Owners of a pool cleaner set its suction by choosing one of three resting heights for a flap, using only a coin from outside the left wall. The adjuster crosses the body on one axis: measured from the centre, the left wall has a 12.7 mm hole from 50 to 53 mm, and the flap's finger, 44.6 to 47 mm out on that side, must be carried 5.3, 4.5 or 3.7 mm above the axis at turns of 45°, 0° and −90°. In the right wall, also 50 to 53 mm out, is a 10 mm hole with a notch 0.7 mm deep for each setting and, opposite, a wider sector of 6.35 mm radius whose ends lie 2° beyond the outer settings; the adjuster must click, stop and hold itself in, flooded and without grease, with 100,000 needed a year.

One acetal moulding can be shaft, cam, spring and catch, since acetal slides on the walls and springs back after bending.

The 12.4 mm head fills the left hole and has a slot for a coin, pointed at one end to show the setting. Next to it the cam has three flats at 5.3, 4.5 and 3.7 mm, and the finger rests on one of them.

The rest of the shaft is a cross of 2.4 mm fins, which keeps the section thin and draws from a tool parted along the axis. At the far end a slot frees an arm 1.85 mm thick. Its nose drops into the notches, and a hook behind it catches outside the wall. Riding out of a notch bends the arm 0.7 mm over 12.6 mm, a strain of 1.5 × 1.85 × 0.7 / 12.6² = 1.2%. A lug opposite runs in the sector and meets its ends.

The model, in OpenSCAD:

```openscad
/* Flap dial. A finned shaft along its own x, turned by a coin or blade in its pointed slot, which points up. The flap lies on one of three flats.
At the far end a sprung arm clicks into a notch and hooks behind the wall, and a lug runs between two stops. */

$fn = 96;
eps = 0.01;

DRAFT = 1;
PLAY = 0.3;  // between mouldings that pass each other
SLIP = 0.15;
CHAMBER_X = 50;
SIDE_X = 53;
FLAP_HALF = 47;
FLAP_T = 2.4;
DIAL_D = 12.4;
CAM_R = 5.6;
DIAL_HOLE_D = 10;
DIAL_FIN = 2.4;
DETENT = 0.7;  // depth of the notches in the right wall
DETENT_ARM = [3, 14];  // the sprung arm's distance from the axis, and its length
DIAL_SETTINGS = [[45, 5.3], [0, 4.5], [-90, 3.7]];  // I, II, III: the dial's angle, and the height of the flat that carries the flap

head_x = CHAMBER_X - PLAY;
cam_x = FLAP_HALF - FLAP_T - PLAY;
r = (DIAL_HOLE_D - PLAY) / 2;
end = -SIDE_X - 3;
hook = DIAL_HOLE_D / 2 + DETENT + PLAY;

function about(middle, width) = [middle - width / 2, middle + width / 2];

module oblong(xs, ys, r = 0) {
    offset(r = r) offset(delta = -r)
        polygon([[xs[0], ys[0]], [xs[1], ys[0]], [xs[1], ys[1]], [xs[0], ys[1]]]);
}

// An oblong at z0, drawn to z1; it narrows on the way by the draft.
module prism(xs, ys, z0, z1) {
    size = [xs[1] - xs[0], ys[1] - ys[0]];
    height = abs(z1 - z0);
    inset = height * tan(DRAFT);
    translate([(xs[0] + xs[1]) / 2, (ys[0] + ys[1]) / 2, z0])
        mirror([0, 0, z1 < z0 ? 1 : 0])
            linear_extrude(height = height, slices = 1,
                           scale = [1 - 2 * inset / size[0], 1 - 2 * inset / size[1]])
                square(size, center = true);
}

// A sketch in (y, z), drawn along x.
module across(x0, x1) {
    translate([x0, 0, 0]) rotate([90, 0, 90])
        linear_extrude(height = x1 - x0) children();
}

// A cylinder along x.
module axle(d, x0, x1) {
    translate([x0, 0, 0]) rotate([0, 90, 0]) cylinder(d = d, h = x1 - x0);
}

// The nose of the dial's sprung arm.
module detent() {
    tip = DIAL_HOLE_D / 2 + DETENT;
    polygon([[tip - 1.1, -1.1], [tip, -0.2], [tip, 0.2], [tip - 1.1, 1.1]]);
}

module cam() {
    difference() {
        circle(CAM_R);
        for (s = DIAL_SETTINGS)
            rotate(-s[0]) oblong([-10, 10], [s[1], 10]);
    }
}

module fins() {
    intersection() {
        union()
            for (fin = [[2 * r + 1, DIAL_FIN / 2], [DIAL_FIN, r]], way = [1, -1])
                prism([end, cam_x], about(0, fin[0]), 0, way * fin[1]);
        axle(2 * r, end - eps, cam_x - eps);
    }
}

module dial() {
    difference() {
        union() {
            // head, cam and collar
            axle(DIAL_D, head_x, SIDE_X);
            across(cam_x - eps, head_x + eps) cam();
            axle(DIAL_D, cam_x - DIAL_FIN, cam_x);

            fins();

            // collar inside the far wall
            intersection() {
                axle(DIAL_D, -head_x, DIAL_FIN - head_x);
                across(end, 0) oblong([-DIAL_D, 1], about(0, 2 * DIAL_D));
            }
            // lug
            intersection() {
                axle(DIAL_D, -SIDE_X, -head_x + eps);
                across(end, 0) oblong([-DIAL_D, 0], about(0, DIAL_FIN));
            }

            // nose and hook of the sprung arm
            across(-SIDE_X - PLAY, -CHAMBER_X) detent();
            translate([0, 0, -1.1]) linear_extrude(height = 2.2)
                polygon([[end, r - 1], [-SIDE_X - SLIP, r - 1], [-SIDE_X - SLIP, hook],
                         [-SIDE_X - 0.7, hook], [end, r - 0.3]]);
        }

        // gap that frees the sprung arm
        translate([0, 0, -1.5]) linear_extrude(height = 3)
            oblong([end - 1, end + DETENT_ARM[1] + 3], [DIAL_FIN / 2 + 0.1, DETENT_ARM[0]], 0.8);

        // pointed slot for a coin or blade
        across(SIDE_X - 1.6, SIDE_X + eps)
            polygon([[-1.5, -DIAL_D], [1.5, -DIAL_D], [1.3, 3], [0, DIAL_D / 2 - 1], [-1.3, 3]]);

        // hollow in the cam
        prism([cam_x + 0.5, head_x - 0.5], [-2, 3], -DIAL_D / 2, 2);
    }
}

dial();
```
